The top plate of our quadcopter is full of slots, and the circuit boards sit right beneath them. Design something that closes those slots from below against grit, 3,000 a year.

Datum: the aircraft's centre, x forward, y left, in mm. The slots reach from x = -97.3 to 81.3, and out to y = ±15.7. The plate is at least 36 wide along that stretch. Posts of 5.5 diameter meet its underside at (±47.5, ±12.7), and they must bear on the plate itself. In front, the camera's cheeks begin at x = 82. Behind, sleeves on the tail posts begin at x = -100.9. Battery straps pass underneath, pulled tight against the plate's edges. There is no load beyond their rubbing. Temperatures reach 40 °C, and it should weigh next to nothing.

A thin sheet stuck to the plate is enough, so I die cut it from 0.2 mm PET, which is tough enough for a strap to rub on and adds almost no height under the plate.

The room is tight lengthways. The film runs from x = -100 to 81.5. That covers the front slots by only 0.2, with 0.5 left to the cheeks, so it has to be laid from the front edge. Across, 34 mm overlaps the slots by 1.3 a side for the adhesive, and stays 1 mm inside the plate's narrowest edge, where it might otherwise peel.

Each post gets a notch 6.5 wide, open to the side, with its round end centred on the post. That leaves 0.5 all round, so the post bears on the plate and not on the film. The four end corners have a radius of 2, because square ones lift first. The eight corners at the mouths of the notches would lift in the same way, so they have a radius of 2 as well.

The part in CadQuery (millimetres):

```python
"""Slot film. Closes the slots of the top plate from below."""

import cadquery as cq

MID_POST = (47.5, 12.7)
FILM_T, FILM_FROM, FILM_TO, FILM_W, FILM_HOLE = 0.2, -100, 81.5, 34, 6.5
ROTORS = [("front left", 1, 1, -55), ("front right", 1, -1, -18), ("rear right", -1, -1, -11), ("rear left", -1, 1, -8)]  # name, sides, blade angle


def four(x, y):
    return [(sx * x, sy * y) for _, sx, sy, _ in ROTORS]


notches = (
    cq.Workplane("XY")
    .pushPoints(four(MID_POST[0], FILM_W / 2))
    .slot2D(FILM_W - 2 * MID_POST[1] + FILM_HOLE, FILM_HOLE, 90)
    .extrude(FILM_T)
)

film = (
    cq.Workplane("XY", origin=((FILM_FROM + FILM_TO) / 2, 0, 0))
    .box(FILM_TO - FILM_FROM, FILM_W, FILM_T, centered=(True, True, False))
    .edges("|Z")
    .fillet(2)
    .cut(notches)
)

# The mouths of the notches are rounded like the film's ends
film = (
    film.edges("|Z")
    .filter(lambda e: abs(e.Center().x) < MID_POST[0] + FILM_HOLE and abs(e.Center().y) > FILM_W / 2 - 0.1)
    .fillet(2)
)

result = film
```
